- Fertiliser granules of 2 to 4 mm fall on this floor and slide to the soil behind a small robot.
- Datum: middle of the upper edge, underside; x down the slope, y to the right. This edge is 140 mm above the ground, against the back of a hood, and the slope is 43°.
- The lower edge must end 20 to 40 mm above the ground.
- Two side boards, 3 mm thick, stand on the floor with their outer faces at y ±100. Each has two tenons, 20 long and 3 deep, at x 25 and 120.
- Stays with inner faces at y ±100 limit the width.
- A rib's toe, 10 long and 9 wide, enters from the upper edge at y 28.5.
- An 8 mm hose crosses at x 8, y −22, 10° off square.
- Doses of a few grams; dust and spray. One a year.

The slope is steep enough for granules to slide on paint, so the floor can be plain and flat: 3 mm plywood, laser-cut and painted. The load is only a few grams.

Its length comes from the outlet's height. 166 mm down a 43° slope drops 113 mm and ends 27 mm above the ground, close to the soil but clear of small clods. The width is the full 200 mm between the stays.

The side boards' tenons sit in open notches 20.2 mm long and 3 mm deep in the edges, so the sides can be pushed on from left and right. The rib's notch, 10.2 × 9.2 mm, is open at the upper edge. The hose has a 10 mm hole, 1 mm larger all round, which also allows for its 10° lean and leaves 3 mm of wood to the edge.

The model, in CadQuery:

```python
"""Chute floor."""

import cadquery as cq

RED_T = 3
PLAY = 0.2  # of a mortise over its tenon; set RED_T and SPINE_T to the sheets at hand
TENON = 20  # usual length of a tenon
BOX_W = 200
CHUTE_L = 166
CHUTE_TENONS = (25, 120)
JAR_AT = (293, -22)
LANCE_Y = 18
SPINE_T = 9
SPINE_GAP = 6
SPINE_TOE = 10
HOSE_HOLE = (8, 10)
SPINE_Y = LANCE_Y + SPINE_GAP + SPINE_T / 2

floor = (
    cq.Workplane("XY")
    .box(CHUTE_L, BOX_W, RED_T, centered=(False, True, False))
    .pushPoints([(x, side * BOX_W / 2) for x in CHUTE_TENONS for side in (-1, 1)])
    .rect(TENON + PLAY, 2 * RED_T)
    .cutBlind(RED_T)
    .moveTo(0, SPINE_Y)
    .rect(SPINE_TOE + PLAY, SPINE_T + PLAY, centered=(False, True))
    .cutBlind(RED_T)
    .moveTo(HOSE_HOLE[0], JAR_AT[1])
    .circle(HOSE_HOLE[1] / 2)
    .cutBlind(RED_T)
)

result = floor
```
